This part closes the base of a bench microscope and carries its mains panel. Positions are (x, y) in mm from the optical axis, y to the rear; z is above the bench.

- The frame's underside is at z 8, with M4 threads at (±40, 104) and (±24.5, -58.5).
- Feet 6 high stand at (±36, -51), screwed into the frame, and at (±64, 163), behind it. A rear foot carries up to half the weight, 35 N. A welded channel, 66 wide, stiffens y 84 to 166.
- The lamp's heat sink stands on the axis, on M3 screws at x ±5, and needs air from below. Water from vents at y 56 to 79 must drain.
- The dimmer board stands on M3 standoffs at (-19, 25), (-19, 49) and (16, 49).
- The panel leans 9 degrees forward from y 173.5. It holds the supply, the rear cover, an inlet (cut-out 32.2 x 27.2) and a switch (19.2 x 12.9). Both snap in and catch 2.1 behind their flanges.
- All metal is earthed.
- Yearly need: 2,000.

Floor and mains panel are one sheet of DC01 steel, laser-cut and bent once, so one earth connection serves both. It is painted, but its upper face is masked round the two earth holes, so that the earth terminals meet bare metal.

The sheet is 2 mm thick. That fills the height between the 6 mm feet and the frame at z 8, and, before paint, suits the inlet and switch, which catch 2.1 mm behind their flanges. Paint of 0.06 mm on both faces would make 2.12 mm, and they would not catch. The panel's inner face is therefore masked round both cut-outs, which leaves 2.06 mm; the bare sheet may be at most 2.04 mm thick. Ordinary 2 mm sheet can be about 2.1 mm, so it is measured before cutting, and any over 2.04 mm is refused.

Behind the frame the plate widens to reach the rear feet. A foot's 35 N acts 19 mm outside the 48 mm wide section at x 45: 35 x 19 x 6 / (48 x 2²) = 21 MPa, which is low for this steel.

Two millimetres hold only four turns of an M3 thread and fewer than three of an M4. The holes for the rear feet, earth screws, supply, dimmer board and cover are therefore sized for pressed-in nuts and standoffs.

Seven 5 mm holes round the front of the heat sink let air in, and six under the vents drain water. The panel is 110 mm wide at the inlet and 72 mm above it.

The model, in build123d:

```python
"""Bottom plate."""

from functools import cache
from math import cos, radians, sin, tan
from build123d import *

CUT = Mode.SUBTRACT
UP = (0, 0, 1)
DOWN = (0, 0, -1)
COARSE = {1.6: 0.35, 2: 0.4, 2.5: 0.45, 3: 0.5, 4: 0.7}  # metric thread pitches
FOOT_H = 6
FLOOR = 8
COVER_REAR = 176
COVER_LEAN = 9
COVER_WALL = 2.5
PANEL = Pos(0, COVER_REAR, FLOOR) * Rot(COVER_LEAN - 90, 0, 180) * Pos(0, 0, -COVER_WALL)  # mains panel
FEET = [(-36, -51), (36, -51), (-64, 163), (64, 163)]
INLET_AT, SWITCH_AT = (14, 23), (-20, 23)
SUPPLY = PANEL * Pos(0, 60, -8) * Rot(0, 180, 0)  # on the mains panel, off the floor and clear of the vents
BOARD_AT, EARTH_AT = (-2, 37, 14), [(-42, 159), (-51, 146)]
BOARD_HOLES = [(-17, -12), (-17, 12), (18, 12)]


def polar(r, angle):
    return r * cos(radians(angle)), r * sin(radians(angle))


def mirrored(points):
    """The whole outline from its right half."""
    return [*points, *[(-x, y) for x, y in points[::-1]]]


def drilled(d, depth, along, points, **more):
    return [dict(at=tuple(p), along=tuple(along), d=d, depth=depth, **more) for p in points]


def tapped(d, depth, along, points):
    return drilled(d - COARSE[d], depth + 2 * COARSE[d], along, points, tap=d, tap_depth=depth)


def spot(place, *point):
    return tuple((place * Pos(*point)).position)


def way(place, direction=UP):
    return tuple(Vector(spot(place, *direction)) - place.position)


FRAME_FEET = tapped(4, 10, UP, [(*p, FLOOR) for p in FEET[:2]])
FRAME_PLATE = tapped(4, 10, UP, [(*p, FLOOR) for p in mirrored([(40, 104), (24.5, -58.5)])])
PANEL_SCREWS = tapped(3, 3, way(PANEL, DOWN), [spot(PANEL, *at) for at in mirrored([(48, 12), (28, 82)])])
PLATE_FEET = tapped(4, 4, UP, [(*p, FOOT_H) for p in FEET[2:]])
SUPPLY_EARS = [(-31, 0), (31, 0)]
PLATE_SUPPLY = tapped(3, 3, way(SUPPLY), [spot(SUPPLY, *at, -8) for at in SUPPLY_EARS])
PLATE_EARTH = tapped(4, 4, DOWN, [(*p, FLOOR) for p in EARTH_AT])
SINK_FOOT = tapped(3, 7, UP, [(x, 0, FLOOR) for x in (-5, 5)])


def polygon(points, r=0):
    with BuildSketch() as sketch:
        Polygon(*points, align=None)
        if r:
            fillet(sketch.vertices(), r)
    return sketch.sketch


def prism(outline, z0, z1, plane=Plane.XY, taper=0, mode=Mode.ADD):
    """Extrudes a sketch, or the polygon through some points, from z0 to z1 over the plane."""
    sketch = polygon(outline) if isinstance(outline, list) else outline
    return extrude(plane.offset(z0) * sketch, abs(z1 - z0), plane.z_dir * (1 if z1 > z0 else -1), taper=taper, mode=mode)


def rectangle(x0, x1, y0, y1, r=0):
    return polygon([(x0, y0), (x1, y0), (x1, y1), (x0, y1)], r)


def disc(d, at=(0, 0)):
    with BuildSketch() as sketch, Locations(at):
        Circle(d / 2)
    return sketch.sketch


@cache
def turned(*profile, edge=0.2):
    """A round piece from (diameter, z) or (diameter, z, radius) points; its square outer edges are broken."""
    points = [Vector(p[0] / 2, p[1]) for p in profile]
    face = polygon(points).face()

    def square(k):
        a, b = points[k - 1] - points[k], points[(k + 1) % len(points)] - points[k]
        return (a + b).X < 0 and abs(a.dot(b)) < 1e-6 and min(a.length, b.length) > 2.6 * edge and face.is_inside(points[k] + (a.normalized() + b.normalized()) / 50)

    with BuildPart() as piece:
        with BuildSketch(Plane.XZ) as section:
            add(face)
            corners = [section.vertices().sort_by_distance(p)[0] for k, p in enumerate(points) if edge and len(profile[k]) == 2 and square(k)]
            if corners:
                chamfer(corners, edge)
            for d, z, radius in (p for p in profile if len(p) == 3):
                fillet(section.vertices().sort_by_distance((d / 2, z))[0], radius)
        revolve(axis=Axis.Z)
    return piece.part


def mouth(hole):
    """The place of a hole's mouth, Z pointing out of it."""
    return Location(Plane(hole["at"], z_dir=-Vector(hole["along"])))


def hole_shape(h):
    d, depth, wide = h["d"], h["depth"], h.get("tap", h.get("ream", h["d"]))
    step, sunk = h.get("tap_depth", depth - 0.5), h.get("countersink", wide)
    profile = [(0, 0.5), (sunk, 0.5), (sunk, 0), (wide, (wide - sunk) / 2), (wide, -step), (d, -step), (d, -depth), (0, -depth - 0.3 * d)]
    return turned(*dict.fromkeys(profile), edge=0)


def drill(holes):
    add([mouth(hole) * hole_shape(hole) for hole in holes], mode=CUT)


def bent_strip(lengths, angles, thickness, radius):
    """Side view of sheet that starts at the origin along X, with Y through its thickness."""
    with BuildSketch() as side:
        with BuildLine() as middle:
            last = Line((0, thickness / 2), (lengths[0], thickness / 2))
            for length, angle in zip(lengths[1:], angles):
                last = JernArc(last @ 1, last % 1, radius + thickness / 2, angle)
                last = Line(last @ 1, last @ 1 + (last % 1) * length)
        add(Shell.sweep(Edge.make_line((0, 0), (0, thickness)), middle.wire()).faces())
    return side.sketch


PLATE_T, FLANGE_W, FLANGE_H = FLOOR - FOOT_H, 110, 86
FLANGE_CUTS = [[(side * x, y) for x, y in ((36, 100), (36, 48), (39, 45), (60, 45), (60, 100))] for side in (-1, 1)]
PLATE_BEND = spot(PANEL, 0, 0, 0)[1] + (spot(PANEL, 0, 0, 0)[2] - FOOT_H) * tan(radians(COVER_LEAN)) - 2 * PLATE_T * tan(radians(45 + COVER_LEAN / 2))
PLATE_PLAN = mirrored([(20, -65), (43, -56), (45, 121), (71, 158), (74, 172), (FLANGE_W / 2 + 2.5, 172), (FLANGE_W / 2 + 2.5, PLATE_BEND - 2), (FLANGE_W / 2, PLATE_BEND - 2), (FLANGE_W / 2, PLATE_BEND)])
PANEL_CUTS = [(INLET_AT, 32.2, 27.2), (SWITCH_AT, 19.2, 12.9)]
PLATE_CUTS = ([(h["at"][:2], h["tap"] + 0.5) for h in FRAME_FEET + FRAME_PLATE + SINK_FOOT] + [(polar(22, a), 5) for a in range(180, 361, 30)]
              + [((BOARD_AT[0] + x, BOARD_AT[1] + y), 4.2) for x, y in BOARD_HOLES] + [((x, y), 5) for x in (-12, 0, 12) for y in (60, 76)])  # the last drain what the vents let in
CLINCH = {3: (4.2, 6.3, 1.5), 4: (5.4, 7.9, 2)}  # self-clinching nuts: shank, body and height
PLATE_HOLES = [drilled(CLINCH[h["tap"]][0], 3, h["along"], [h["at"]])[0] for h in PANEL_SCREWS + PLATE_SUPPLY + PLATE_EARTH + PLATE_FEET]

with BuildPart() as plate:
    prism(PLATE_PLAN, FOOT_H, FLOOR)
    prism(Pos(PLATE_BEND - 1, FOOT_H) * bent_strip([1, FLANGE_H], [90 + COVER_LEAN], PLATE_T, PLATE_T), -FLANGE_W / 2, FLANGE_W / 2, Plane.YZ)
    for (x, y), w, h in PANEL_CUTS:
        prism(rectangle(x - w / 2, x + w / 2, y - h / 2, y + h / 2), 1, -3, Plane(PANEL), mode=CUT)
    for corner in FLANGE_CUTS:
        prism(corner, 1, -3, Plane(PANEL), mode=CUT)
    for at, d in PLATE_CUTS:
        prism(disc(d, at), FOOT_H, FLOOR, mode=CUT)
    drill(PLATE_HOLES)

result = plate.part
```
